Spindle holders are clamped to the front of an aluminium bar and shifted sideways by hand. The bar has two T-slots, and each holder needs one threaded anchor in each slot.

- Slot: opening 9 mm wide through a 5 mm lip; behind it a room 17 mm wide and 11 mm deep.
- Holder plate: 160 mm wide and 15 mm thick, with two M8 x 30 screws per slot, 140 mm apart.
- Cutting force and weight pull the anchor against the lip with up to 550 N, besides the screws' own tension.
- It must slide along the slot with its screws loosened, and must not turn when they are tightened.
- It must not stick out past the holder, so that neighbours can close up.
- 640 a year.

One bar with both threads is easier to slide than two loose nuts, and it keeps the screws at their pitch. It is sawn from bright flat steel, 16 x 8 mm, which needs no machining but two tapped M8 holes.

- 16 mm in a 17 mm room slides freely and cannot turn. It bears on 3.5 mm of lip on each side.
- 8 mm of thread equals the screw's diameter, enough in steel for a hand-tightened M8.
- The screws reach 30 - 15 - 5 = 10 mm behind the lip. They fill the thread and stop 1 mm short of the slot's floor.
- The length of 160 mm matches the holder, and spreads the clamping load along the soft aluminium lip.

The bars are tumbled to take off the saw's burrs, then blackened.

CAD program (build123d, mm):

```python
"""Nut bar."""

from build123d import *

Z = Vector(0, 0, 1)


def pair(half, middle=0):
    return [middle - half, middle + half]


BACK, BACK_SCREWS, NUT_BAR = (160, 100, 15), pair(70), (16, 8)
HIGH = (Align.CENTER, Align.CENTER, Align.MAX)


def holes(points, out, d, depth):
    """Holes in a face which looks along out; a tapped hole has its thread's diameter."""
    with Locations(*[Plane(p, z_dir=out) for p in points]):
        Cylinder(d / 2, depth, align=HIGH, mode=Mode.SUBTRACT)


with BuildPart() as bar:
    Box(BACK[0], *NUT_BAR, align=HIGH)
    holes([(x, 0, 0) for x in BACK_SCREWS], Z, 8, NUT_BAR[1])

result = bar.part
```
